A toy robot's eyes and mouth are openings in a black face mask, lit from behind by three white LEDs. We want them to glow an even violet, without the LEDs showing as points. Design the piece that does this.

It lies against the back of the mask, in a flat recess 58 mm wide and 36 mm high. The recess is an oval slightly fuller than an ellipse (exponent 2.2). Measured from its centre, two round posts stand up from the floor at 10 mm left and right and 7.5 mm down. They are 4.6 mm thick at the root, and carry the LED board 9.7 mm behind the recess floor. All three openings must be covered.

The piece carries no load and stays indoors. The yearly need is 200,000, at the lowest cost you can manage.

Nothing loads this piece, so it only has to colour and scatter light. Milky violet PET film does both, and a steel-rule die cuts it from the strip in one stroke. The film must not be a clear tinted one: that would only colour the light, and the LEDs would show through as points. A moulding of the same area would be thicker and need a dearer tool.

The film is 0.3 mm thick, stiff enough to lie flat when it is bonded to the mask. Its oval is 57.4 by 35.4 mm and follows the recess with about 0.3 mm to spare all round, so it drops in without buckling.

Two 4.9 mm holes pass the 4.6 mm posts. They also place the film, so it needs no other locating feature. One sheet covers both eyes and the mouth, which saves handling three small pieces.

The model, in build123d:

```python
"""Diffuser."""

import math
from build123d import *

WINDOW_W, WINDOW_H = 64, 42
FULLNESS = 2.2
FILM = 0.3
DIFFUSER_INSET, DIFFUSER_HOLE = 3.3, 4.9
LAMP_HOLES = 20
FACE_POST_UP = -7.5
FACE_POSTS = [(side * LAMP_HOLES / 2, FACE_POST_UP) for side in (-1, 1)]


def polar(radius, angle):
    return radius * math.cos(math.radians(angle)), radius * math.sin(math.radians(angle))


def oval_points(width, height, fullness=2, egg=0):
    points = []
    for k in range(24):
        c, s = polar(1, 180 + 15 * k)
        r = (abs(c) ** fullness + abs(s) ** fullness) ** (-1 / fullness)
        points.append((width / 2 * r * c * (1 + egg * r * s), height / 2 * r * s))
    return points


def oval(plane, width, height, fullness=2, egg=0):
    """A closed smooth outline: fullness 2 is an ellipse, 3 is well filled, and egg widens the upper half."""
    points = [plane.from_local_coords(p) for p in oval_points(width, height, fullness, egg)]
    return Wire([Edge.make_spline(points, periodic=True, parameters=list(range(25)))])


def face_oval(depth, grow):
    return oval(Plane.XY.offset(-depth), WINDOW_W + 2 * grow, WINDOW_H + 2 * grow, FULLNESS)


with BuildPart() as part:
    with BuildSketch():
        add(Face(face_oval(0, -DIFFUSER_INSET)))
        with Locations(FACE_POSTS):
            Circle(DIFFUSER_HOLE / 2, mode=Mode.SUBTRACT)
    extrude(amount=FILM)

result = part.part
```
